- An upright stop for a welding table: it stands on the top, and work up to 150 mm high is pushed against it.
- The table has 28.05 mm bores on a 100 mm grid.
- Held by ball-lock bolts: 27.96 mm shank, 40 mm collar with a bearing face 38 mm across. The bolts are made for 25 mm thick tooling.
- The same bolts may also join it to other tooling from either side. Their balls then pull on a 45° seat, 3 mm deep, around the opening.
- Must be fixable at set places and, laid on its other side, slide over a full grid pitch.
- Side push 2 kN; clamping up to 14 kN per bolt.
- Working faces true within 0.1 mm, despite spatter and hammer knocks.
- 300 a year.

Two uses suggest two equal arms: one with round holes to fix a place, the other with a slot to slide. Each is 175 mm long, 50 mm wide and 25 mm thick.

The holes lie 50, 100 and 150 mm from the heel, so the outer two match the grid. At 50 mm the bolt's collar just clears the 5 mm radius in the inside corner. The slot is 28.2 mm wide and travels 100 mm. Every opening has a 3 mm ball seat at both mouths.

With the slotted arm upright, 2 kN at 150 mm gives about 94 MPa beside the slot's lower end. The harder case is a collar across the slot: it bears on only 42 mm², or 330 MPa at 14 kN. That calls for tempered 42CrMo4, nitrided against spatter.

The L is flame-cut, stress-relieved and milled. Sole and back are then ground square, and holes and slot are cut from those faces.

CAD program (OpenSCAD, mm):

```openscad
// Angle stop. The heel is on the y axis; the holed arm runs along x, the slotted one along z.

$fn = 96;

BORE = 28.05;
PITCH = 100;
BALL_SEAT = 3;  // chamfer on which the balls pull, at both mouths of every opening
ARM = 175;
STOP_W = 50;
STOP_T = 25;
STOP_HOLES = [for (n = [1, 2, 3]) n * PITCH / 2];  // from the angle stop's heel
SLOT_W = 28.2;
ANGLE_SLOT = [52, 152];
STOP_R = 5;  // inside corner, round from the cutter

eps = 0.01;

module outline() {
    offset(r = -STOP_R) offset(delta = STOP_R)
        union() {
            square([ARM, STOP_T]);
            square([STOP_T, ARM]);
        }
}

// Cone or cylinder from z0 to z1, swept along y between the given centres
module swept(z0, z1, r1, r2, centres) {
    hull()
        for (y = centres)
            translate([0, y, z0])
                cylinder(h = z1 - z0, r1 = r1, r2 = r2);
}

// Opening through the stop's thickness, with a ball seat at both mouths
module opening(width, centres = [0]) {
    r = width / 2;
    mouth = r + BALL_SEAT + eps;
    swept(-eps, STOP_T + eps, r, r, centres);
    swept(-eps, BALL_SEAT, mouth, r, centres);
    swept(STOP_T - BALL_SEAT, STOP_T + eps, r, mouth, centres);
}

difference() {
    rotate([90, 0, 0])
        linear_extrude(height = STOP_W, center = true)
            outline();

    for (x = STOP_HOLES)
        translate([x, 0, 0])
            opening(BORE);

    rotate([90, 0, 90])
        opening(SLOT_W, ANGLE_SLOT);
}
```
